Design the body of a pipette, 50,000 a year, wiped with ethanol. Height z starts at its lower rim, x at the piston axis, positive backwards. It hangs on a 22 mm finger at x -25, z 97.

From below: a frame pressed in at z 11 to 29 (Ø22.1 to 21.8), its 10.9 mm spine screwed up at x 14.8, z 56, with Ø20.4 counter rings on it up to z 55; a non-turning Ø19.6 nut with two opposed 2.4 mm slots, stopping at z 85.5.

From above: a Ø9.4 plunger; a sprung Ø14.4 cup, Ø18.2 at its flange, landing at z 87.5 with 50 N; a Ø20x1 screw ring from z 100.5, braked above z 106.5 in a Ø20.3 bore.

A pusher, x 12.4 to 18.8, 13 wide in front and 9.8 behind, lands at z 95 after 9.5 mm of travel. Its Ø4.6 spring stands at x 14.8, z 60. Its foot carries the ejector sleeve, whose collar slides in the lower rim and at rest fills it from z 0 to 11: Ø22 round the piston axis, with a lobe 14.2 wide at x 12.4 that reaches back to x 18.8. An 8.6x22.9x1.2 pane sits in one side at x 0, z 41.5. An arched cover clips on above the finger, its 3 mm peg at x -24.

Every moving piece enters from one end or the other, so I mould the body in ABS between two side jaws, with cores from below and above that meet at a 2 mm shoulder. The nut stops under that shoulder and the cup lands on top. With 50 N acting 3.1 mm inside the well's wall, the moment is 155 N mm round 58 mm of circumference, which bends the shoulder to about 4 MPa.

The lower bore narrows upward by 0.6° a side, so the frame wedges as it goes home. Two ribs reaching in to R7 enter the nut's slots. An 11.2 mm throat keys the spine, and a 4 mm thick ledge in the pusher's channel takes its screw.

Above the screw ring's thread the bore is plain, for the brake. The hook is cored from above to a wall of about 2 mm, which keeps it from becoming a solid lump. The cover closes that pocket, and a boss in it takes the peg.

The part in CadQuery (millimetres):

```python
"""Handle."""

from math import cos, radians, sin, sqrt, tan
import cadquery as cq

DRAFT = 0.6
SLOPE = tan(radians(DRAFT))
PLAY = 0.15
FIT = 0.1
BLOW_OUT = 4
BODY_R, FLAT_Y, SEAM_X, BACK_X = 13.5, 12.5, 11.5, 21.2
FLAT_X = sqrt(BODY_R**2 - FLAT_Y**2)
FACETS = (FLAT_X, FLAT_Y), (SEAM_X, 9.4), (SEAM_X, 9), (19.4, 7.5), (21, 4.8), (BACK_X, 0)
TOP_SLANT, SHELF_Z, EDGE_R = 9, 95, 0.8
WINDOW_Z, WINDOW_W, WINDOW_H = 41.5, 7.5, 23
BEVEL_W, BEVEL_H = 0.6, 0.3
PANE_W = WINDOW_W + 1.2
PANE_T = 1.2
CROWN_X, CROWN_Z, CROWN_R = -21.5, 98, 18
FINGER_X, FINGER_Z, HOOK_ANGLE = -25, 97, 161
HOOK_W, HOOK_TIP_W, HOOK_TIP_R, HOOK_WALL = 18, 14, 4, 2
COVER_X0, COVER_X1, COVER_W0, COVER_W1 = -34, -11.2, 11.5, 17
COVER_T, COVER_PROUD = 1.8, 1.1
PEG_X, PEG_W = -24, 3
PEG_Z = 110.4
CATCH = 0.35
OVER_TOP = CROWN_Z + CROWN_R + 2
BORE_R, SHOULDER_Z, SHOULDER_T, NECK_D, WELL_R = 11.15, 85.5, 2, 10.4, 9.3
RIB_Z, RIB_R, RIB_W = 56, 7, 1.6
THROAT_W, MOUTH_X, MOUTH_CHAMFER, POCKET_Z = 11.2, 5, 0.4, 104
LEDGE_X, LEDGE_T, LEDGE_W = 17.25, 4, 4.4
CUP_H = 11
CUP_Z = SHOULDER_Z + SHOULDER_T + BLOW_OUT
CAL_D = 20
CAL_H = 8.5
CAL_RANGE = 2
CAL_GRIP = 4
CAL_Z = CUP_Z + CUP_H
RING_R = 10.2
FRAME_Z = 11
FRAME_SCREW_D = 1.8
PAD_X = 29
PUSHER_X0 = 12.4
PUSHER_X1 = 18.8
PUSHER_W0 = 13
PUSHER_W1 = 9.8
BLOW_Z = SHOULDER_Z + SHOULDER_T
EJECTOR_X = 14.8


def mirrored(*points):
    """An outline's points on the +y side, followed by their mirror images."""
    return [*points, *((x, -y) for x, y in reversed(points) if y)]


def level(z):
    return cq.Workplane("XY", origin=(0, 0, z))


def flared_block(x, z, length, width, height):
    """A rectangular block that widens with the draft, from z to z + height."""
    growth = 2 * abs(height) * SLOPE
    return (
        cq.Workplane("XY", origin=(x, 0, z))
        .rect(length, width)
        .workplane(offset=height)
        .rect(length + growth, width + growth)
        .loft(ruled=True)
    )


def skyline(lift=0.0):
    """All that lies under the handle's top, seen from the side: hook arch, slanted top and ejector shelf."""
    r, lean = CROWN_R + lift, radians(TOP_SLANT)
    x, z = CROWN_X + r * sin(lean), CROWN_Z + r * cos(lean)
    wall = PUSHER_X0 - 0.7 + lift
    return (
        cq.Workplane("XZ")
        .moveTo(CROWN_X - r, CROWN_Z)
        .threePointArc((CROWN_X - r * sqrt(0.5), CROWN_Z + r * sqrt(0.5)), (x, z))
        .polyline(
            [(wall, z - (wall - x) * tan(lean)), (wall + 0.2, SHELF_Z + lift), (PAD_X, SHELF_Z + lift),
             (PAD_X, 0), (CROWN_X - r, 0)],
            includeCurrent=True,
        )
        .close()
        .extrude(40, both=True)
    )


def finger_saddle(r):
    """The handle's round front, swept about the index finger."""
    return level(FINGER_Z).circle(r).revolve(HOOK_ANGLE, (FINGER_X, 0), (FINGER_X, -1))


def cover_plan(grow):
    points = mirrored((COVER_X1 + grow, COVER_W1 / 2 + grow), (COVER_X0 - grow, COVER_W0 / 2 + grow))
    return cq.Sketch().polygon(points + points[:1]).vertices().fillet(2 + grow)


def pusher_plan(grow, front=PUSHER_X0):
    """Outline of the pusher's stem, or of the channel round it."""
    flare = (PUSHER_W0 - PUSHER_W1) / 2 / (PUSHER_X1 - PUSHER_X0)
    points = mirrored((PUSHER_X1 + grow, PUSHER_W1 / 2 + 0.8 * grow), (front, PUSHER_W0 / 2 + grow + flare * (PUSHER_X0 - front)))
    return cq.Sketch().polygon(points + points[:1]).vertices(">X").fillet(1.8 + grow)


def lower_room():  # the handle's hollow that opens downward
    flare = RIB_Z * SLOPE
    room = cq.Workplane(obj=cq.Solid.makeCone(BORE_R, BORE_R - SHOULDER_Z * SLOPE, SHOULDER_Z))
    for x in (BORE_R, -BORE_R):  # ribs: they guide the nut
        room = room.cut(flared_block(x, RIB_Z, 2 * (BORE_R - RIB_R), RIB_W, SHOULDER_Z - RIB_Z))
    channel = level(0).placeSketch(pusher_plan(PLAY + flare, PUSHER_X0 - 2 * PLAY - flare)).extrude(RIB_Z, taper=DRAFT)  # ejector channel
    throat = level(0).center(BORE_R, 0).rect(8, THROAT_W + 2 * flare).extrude(RIB_Z, taper=DRAFT)  # throat for the frame's spine
    mouth = level(0).placeSketch(pusher_plan(PLAY + flare, MOUTH_X)).extrude(FRAME_Z + 1, taper=DRAFT)  # mouth
    room = room.union(channel).union(throat).union(mouth)

    # lead-in for the sleeve
    lead = MOUTH_CHAMFER + PLAY
    room = room.union(cq.Workplane(obj=cq.Solid.makeCone(BORE_R + MOUTH_CHAMFER, BORE_R - PLAY, lead)))
    room = room.union(
        level(0)
        .placeSketch(pusher_plan(flare + lead, MOUTH_X), pusher_plan(flare, MOUTH_X).moved(cq.Location(cq.Vector(0, 0, lead))))
        .loft()
    )

    # recess under the hook for the cover's barbs
    return room.union(flared_block(PEG_X, PEG_Z, PEG_W + 4 * CATCH, PEG_W + 4 * PLAY, -PEG_Z))


def upper_room():  # the handle's hollows that open upward
    thread_z, thread_top, top, r = CAL_Z - CAL_RANGE, CAL_Z + CAL_GRIP, CAL_Z + CAL_H, CAL_D / 2

    # pocket in the hook
    room = level(OVER_TOP).placeSketch(cover_plan(-0.8)).extrude(POCKET_Z - OVER_TOP, taper=DRAFT)
    room = room.intersect(finger_saddle(BODY_R - HOOK_WALL))

    # boss for the cover's peg; it ends short of the cover, which seats on its rim
    boss = cq.Solid.makeCone(PEG_W + 1, PEG_W + 0.5, PEG_Z + 3 - FINGER_Z, pnt=cq.Vector(PEG_X, 0, FINGER_Z))
    room = room.cut(cq.Workplane(obj=boss))

    # rebate for the cover
    rebate = level(OVER_TOP).placeSketch(cover_plan(0.1)).extrude(FINGER_Z - OVER_TOP)
    room = room.union(rebate.cut(skyline(COVER_PROUD - COVER_T)))
    room = room.union(flared_block(PEG_X, PEG_Z, PEG_W + 0.1, PEG_W + 2 * PLAY, OVER_TOP - PEG_Z))

    # well of the blow-out spring, calibration thread, and the brake ring's bore with its lead-in
    well = (
        cq.Workplane("XZ")
        .polyline([
            (0, SHOULDER_Z), (NECK_D / 2, SHOULDER_Z), (NECK_D / 2, BLOW_Z), (WELL_R, BLOW_Z), (WELL_R + (thread_z - BLOW_Z) * SLOPE, thread_z),
            (r, thread_z), (r, thread_top), (r + 0.1, thread_top), (r + 0.15, top - 0.2), (r + 0.35, top + 0.8), (r + 0.4, OVER_TOP), (0, OVER_TOP),
        ])
        .close()
        .revolve(360, (0, 0), (0, 1))
    )
    room = room.union(well)

    # ejector channel, with the ledge for its spring and the frame's screw
    channel = (
        level(SHELF_Z)
        .placeSketch(pusher_plan(PLAY + (SHELF_Z - RIB_Z) * SLOPE, PUSHER_X0 - 0.5))
        .extrude(RIB_Z - SHELF_Z, taper=0.52)
    )
    ledge = level(RIB_Z).center(PUSHER_X0, 0).rect(2 * (LEDGE_X - PUSHER_X0), LEDGE_W).extrude(LEDGE_T)
    screw = cq.Solid.makeCone(FRAME_SCREW_D / 2 + FIT, FRAME_SCREW_D / 2 + PLAY, LEDGE_T, pnt=cq.Vector(EJECTOR_X, 0, RIB_Z))
    return room.union(channel.cut(ledge).union(cq.Workplane(obj=screw)))


# round front, flats, facets, seam and ejector housing
handle = (
    cq.Workplane("XY")
    .moveTo(-FLAT_X, -FLAT_Y)
    .threePointArc((-BODY_R, 0), (-FLAT_X, FLAT_Y))
    .polyline(mirrored(*FACETS), includeCurrent=True)
    .close()
    .extrude(OVER_TOP)
)

# finger hook
root, tip = (-FLAT_X, FLAT_Y - 0.4), (CROWN_X - CROWN_R, HOOK_TIP_W / 2)
hook = (
    level(FINGER_Z)
    .moveTo(*root)
    .threePointArc((CROWN_X, HOOK_W / 2), tip)
    .lineTo(tip[0], -tip[1])
    .threePointArc((CROWN_X, -HOOK_W / 2), (root[0], -root[1]))
    .close()
    .extrude(OVER_TOP - FINGER_Z)
    .intersect(finger_saddle(BODY_R))
)
handle = handle.union(hook).intersect(skyline())

handle = handle.edges().filter(lambda e: e.Center().x < COVER_X0 and e.Length() < HOOK_TIP_R).fillet(HOOK_TIP_R)

# rim of the arch and the slanted top, without the line where the two meet
handle = (
    handle.faces()
    .filter(lambda f: f.Center().z > CAL_Z and f.normalAt().z > 0.3)
    .edges()
    .filter(lambda e: e.Center().x < SEAM_X - 0.2 and (abs(e.Center().y) > 0.5 or e.Center().x < COVER_X0))
    .fillet(EDGE_R)
)
handle = handle.faces("<Z").edges().fillet(EDGE_R / 2)

handle = handle.cut(lower_room()).cut(upper_room())

# opening, and the pane's seat
for width, depth in ((WINDOW_W, FLAT_Y - RING_R + 0.7), (PANE_W, BEVEL_H + PANE_T)):
    handle = handle.cut(
        cq.Workplane("XY").box(width, depth, WINDOW_H, centered=(True, False, True)).translate((0, -FLAT_Y, WINDOW_Z))
    )

# bevelled surround
surround = (
    cq.Workplane("XZ", origin=(0, -FLAT_Y, WINDOW_Z))
    .rect(PANE_W + 2 * BEVEL_W, WINDOW_H + 2 * BEVEL_W)
    .workplane(offset=-BEVEL_H)
    .rect(PANE_W, WINDOW_H)
    .loft(ruled=True)
)
result = handle.cut(surround)
```
